- The outboard half of a box-shaped leg that joins a robot's wheel unit to its roof.
- Datum: the steering axis, at the top of the flange under the leg; x along the row, y outboard.
- The inboard half meets it on the plane y = 0, with outer faces at x = ±105. Its wall has a hatch window 130 mm wide, from z = 24 to z = 362.
- A head plate closes the top at z = 380. Its four roof bolts stand at x = ±131, y = ±77.
- A gusset stands on the outer face, y = 67.5. A battery bay 120 mm wide joins the face at x = -105 on half the legs, and at x = 105 on the others.
- Inside, a steering motor 112 mm square reaches z = 174, with cables above it.
- A side load at the tyre puts 1,132 N m on the leg's top, about the x axis.
- Outdoors; 80 a year.

Two folded channels make a closed box without buying a special extrusion, and leave only two long seams, on the plane y = 0 where this bending is least. So this half is one piece of 5052 sheet, laser-cut and folded twice to 210 × 67.5 mm, 380 mm high.

Over the whole box, 1,132 N m would be only about 7 MPa, and beside the inboard half's window about 14 MPa. But the roof bolts stand outside the corners, so the load comes in there: 1,132 / 0.135 / 2 is about 4.2 kN at each corner. That is why the sheet is 5 mm. I estimate 73 MPa at the top weld's toe, close enough to the 80 MPa at which 5052 yields beside a weld to need a load test.

The bends have a 6.5 mm inside radius. The box leaves 200 × 125 mm inside, enough for the motor. This half has no openings, so the outboard wall stays whole under the gusset.

The part in OpenSCAD (millimetres):

```openscad
// Upper leg half.

$fn = 96;

BEND_R = 6.5;  // inside radius
LEG_L = 210;
LEG_W = 135;
UPPER_LEG_T = 5;  // a side load at the tyre reaches the roof bolts through the upper leg's corners
HEAD_T = 15;
JOINT_Z = 1102;
FRAME_Z = 1505;
FLANGE_T = 8;
UPPER_LEG_H = FRAME_Z - HEAD_T - JOINT_Z - FLANGE_T;
eps = 0.01;

// A rectangle from y = start to y = width, with its two far corners rounded.
module bent_outline(length, width, radius, start = 0) {
    hull() {
        translate([-length / 2, start])
            square([length, width - radius - start]);
        for (side = [-1, 1])
            translate([side * (length / 2 - radius), width - radius])
                circle(radius);
    }
}

// The section of a folded sheet, with its bend radii.
module folded(length, width, thickness) {
    difference() {
        bent_outline(length, width, BEND_R + thickness);
        bent_outline(length - 2 * thickness, width - thickness, BEND_R, start = -eps);
    }
}

module leg_half(height, thickness) {
    linear_extrude(height)
        folded(LEG_L, LEG_W / 2, thickness);
}

leg_half(UPPER_LEG_H, UPPER_LEG_T);
```
